When its catch lets go, the hand lever of a drive tray should swing out 18° by itself, until it meets the bay's edge, and this spring drives it; the hand turns it on to 52°. It sits around a 4.4 mm sleeve on the pivot, in 2.5 mm of height between the lever and a fixed ear; seen from above with the lever shut and pointing left, the fixed seat faces forward 2.85 mm behind the axis, from 2 to 8 mm left of it, and the lever offers a seat about 2.85 mm ahead of the axis, up to 6.5 mm left. It works in room air for 500 swaps, and 200,000 are needed a year.

The seats lie on opposite sides of the pivot and both legs point the same way, so a torsion coil with a half turn fits directly: 3.5 turns, with straight legs that lie parallel while the lever is shut.

Height sets the wire. In 0.5 mm stainless spring wire at 0.52 pitch the coil is 3.5 x 0.52 + 0.5 = 2.3 mm high, inside the 2.5. With the lever shut, when the coil is wound tightest, the mean diameter is 5.2, so the bore is 4.7 and still clears the sleeve by 0.3.

The rate is 190,000 x 0.5⁴ / (64 x 5.2 x 3.5), about 10 N·mm per radian. That is light, since the lever only has to overcome friction at its pin. But coiled with parallel legs, the spring would have no torque with the lever shut and would not swing it out. So it is coiled with the lever's leg 70° further open, and the model shows this free shape: 3.31 turns of 5.5 mm mean diameter at 0.55 pitch, which the shut lever winds to the 3.5 turns above. It gives 10.2 x 1.22 = 12.5 N·mm with the lever shut and 10.2 x 0.91 = 9.3 at 18°, and still pushes at 52°. The wire is bent to 32 x 12.5 / (π x 0.5³), about 1,020 MPa, half its strength of some 2,000. The legs are 6.3 mm long on the lever and 7.8 on the fixed seat. An automatic coiler winds and bends it in one pass.

The model, in CadQuery:

```python
"""Lever spring in its free shape, as it is coiled.

The lever's leg lies as it does with the lever shut; the fixed leg, not yet wound, points 70° past its seat.

The pivot's axis is Z. The model is turned a quarter from the brief: FORWARD (-Y) is the brief's left, and +X is its front.
"""

import cadquery as cq

FORWARD = cq.Vector(0, -1, 0)
# Radius, turns and pitch as the shut lever winds them
COIL_R = 2.6
COIL_WIRE = 0.5
COIL_TURNS = 3.5
COIL_PITCH = 0.52
COIL_PRELOAD = 70  # degrees from the free shape to the shut lever
COIL_LEGS = (6.3, 7.8)  # on the lever, on the fixed seat

# Free, the same wire makes fewer and wider turns in the same height
COIL_RISE = COIL_PITCH * COIL_TURNS
FREE_TURNS = COIL_TURNS - COIL_PRELOAD / 360
FREE_R = COIL_R * COIL_TURNS / FREE_TURNS

coil = cq.Wire.makeHelix(COIL_RISE / FREE_TURNS, COIL_RISE, FREE_R).Edges()[0]
start, end = coil.startPoint(), coil.endPoint()
first = cq.Edge.makeLine(start + FORWARD * COIL_LEGS[0], start)
outward = cq.Vector(-end.y, end.x, 0).normalized()  # level, and tangent to the coil's end
last = cq.Edge.makeLine(end, end + outward * COIL_LEGS[1])
wire = cq.Wire.assembleEdges([first, coil, last])

spring = (
    cq.Workplane("ZX", origin=(FREE_R, -COIL_LEGS[0], 0))
    .circle(COIL_WIRE / 2)
    .sweep(wire, transition="transformed")
)

result = spring
```
